A folding two-blade propeller has a pivot bush for each blade. The hub below holds the bushes' lower ends; this part ties their tops together. Datum: the rotor's axis, with the pivots on x.

- Pivots at x = +29 and -29 mm. Each bush is 12 mm outside and stands 3 mm above the upper blade washer, which is 28 mm across and needs full support.
- An M5 bolt with an 8.5 mm head clamps each bush from above.
- The hub's centre block ends 0.3 mm below the washers' top faces.
- Four screws with 7 mm heads at (±7, ±14) and two balancing screws at (0, ±17) must stay reachable from above.
- So must the hub's M6 centre screw, on the rotor's axis, for its 5 mm hex key.
- Each blade pulls outward with 4.2 kN; about 2.2 kN of it comes to this part.
- It turns at up to 4,000 rpm, outdoors.
- 1,600 a year.

The two pulls oppose each other, so this is a tie bar with two eyes. It is milled from 6061-T6, since it needs accurate bush seats and two levels.

Each eye is 31 mm across, enough to cover the 28 mm washer. Between them the plate narrows to 19 mm, which leaves the hub's screws, whose heads start 10.5 mm from the centre line, and the balancing screws open to a key.

The plate is 2.5 mm thick, with a 16 mm wide rib 3 mm higher along it. This gives 5.5 mm at the pivots: a 12 mm seat 3 mm deep for the bush, and 2.5 mm under the bolt's head. The bush bears with 2,200 / (12 x 3) = 61 MPa.

The weakest section is at the 8 mm centre hole, which lets the centre screw's key through: 51.5 mm², or 43 MPa on average, and near 90 MPa with the bending from the seat's 1 mm offset. Two shallow slots take weight out of the rib.

The part in CadQuery (millimetres):

```python
"""Hub plate."""

import cadquery as cq

BOTH = (-1, 1)
CLEAR = {3: 3.4, 4: 4.5, 5: 5.5, 6: 6.6}
PIVOT_X = 29
BUSH_D = 12
BUSH_HEAD = 3
TOP_DISC_D, TOP_T, TOP_WAIST, TOP_RIB, TOP_SLOT, TOP_SLOT_X, TOP_EYE = 31, 2.5, 19, (74, 16, 3), (11, 7), 15, 8

PIVOT_SPOTS = [(x * PIVOT_X, 0) for x in BOTH]

flange = (
    cq.Workplane("XY")
    .rect(2 * PIVOT_X, TOP_WAIST)
    .extrude(TOP_T)
    .pushPoints(PIVOT_SPOTS)
    .circle(TOP_DISC_D / 2)
    .extrude(TOP_T)
    .edges("|Z")
    .filter(lambda e: abs(abs(e.Center().y) - TOP_WAIST / 2) < 0.01)
    .fillet(4.5)
)

rib = cq.Workplane("XY", origin=(0, 0, TOP_T)).slot2D(*TOP_RIB[:2]).extrude(TOP_RIB[2])

plate = (
    flange.union(rib)
    .faces(">Z")
    .workplane(origin=(0, 0, 0))
    .pushPoints([(x * TOP_SLOT_X, 0) for x in BOTH])
    .slot2D(*TOP_SLOT)
    .cutBlind(-TOP_RIB[2])
    .faces("<Z")
    .workplane(origin=(0, 0, 0))
    .pushPoints(PIVOT_SPOTS)
    .cboreHole(CLEAR[5], BUSH_D, BUSH_HEAD)
    .faces("<Z")
    .workplane(origin=(0, 0, 0))
    .hole(TOP_EYE)
)

result = plate
```
